Planks are stacked on four upright tines that sink together. This beam carries the tines and hangs on one vertical slide. Measure along it from the slide's middle.

- Slide: flat vertical plate with 9 mm holes in two groups at ±105 mm, each group a 40 mm square.
- Tines: at -645, -215, 215 and 645 mm. Each has a flat foot reaching 85 mm toward plus, with two M8 screws 30 and 70 mm from the tine, on the beam's centre line.
- The first tine's top overhangs its position by 35 mm toward minus.
- Load: 500 N in all; with short planks three tines share it, including the one at -645.
- The fitter may have to shift tines to suit a plank.
- Speed 100 mm/s; 40 a year.

Tines that can be shifted call for slots rather than fixed holes. I use a 40 × 80 slotted profile in 6063-T6, standing on edge. Its side slots are 40 mm apart, matching the slide's hole groups, and the top slot lies on the centre line for the tine feet. Nothing has to be drilled.

It is sawn to 1,420 mm, from -685 to 735. The last foot ends at 730 and the first tine's top at -680, so both lie within the beam.

With three tines loaded, the outer one puts 167 N on an arm of 540 mm from the middle of the nearer screw group. On edge the profile has about 1.0 × 10⁶ mm⁴, so the end bends only about 0.1 mm.

CAD program (CadQuery, mm):

```python
"""Table beam. It lies along z, with its minus end on z = 0 and the slide's middle at z = 685; y points up.
TABLE_BEAM_Y gives its ends from the machine's origin, where the slide's middle is at -355."""

import cadquery as cq

SLOT_MOUTH, SLOT_LIP, SLOT_WIDE, SLOT_DEEP = 8.2, 4.5, 20, 12.6
SMALL_PROFILE = (40, 80)
TABLE_BEAM_Y = (-1040, 380)

size = SMALL_PROFILE
length = TABLE_BEAM_Y[1] - TABLE_BEAM_Y[0]

bar = (
    cq.Workplane("XY")
    .rect(*size)
    .extrude(length)
    .edges("|Z")
    .chamfer(2)
)

# a T-slot every 40 on each face
taper = SLOT_WIDE / 2 - SLOT_DEEP + 7
half = [
    (SLOT_MOUTH / 2, 0),
    (SLOT_MOUTH / 2, -SLOT_LIP),
    (SLOT_WIDE / 2, -SLOT_LIP),
    (SLOT_WIDE / 2, -7),
    (taper, -SLOT_DEEP),
]
slot = (
    cq.Workplane("XY")
    .polyline([(-u, v) for u, v in half] + half[::-1])
    .close()
    .extrude(length)
)
for x, y, angle in (
    (0, 40, 0),
    (0, -40, 180),
    (20, 20, -90),
    (20, -20, -90),
    (-20, 20, 90),
    (-20, -20, 90),
):
    bar = bar.cut(slot.rotate((0, 0, 0), (0, 0, 1), angle).translate((x, y, 0)))

# hollow
hollow = cq.Workplane("XY").rect(size[0] - 6, size[1] - 65).extrude(length)

result = bar.cut(hollow)
```
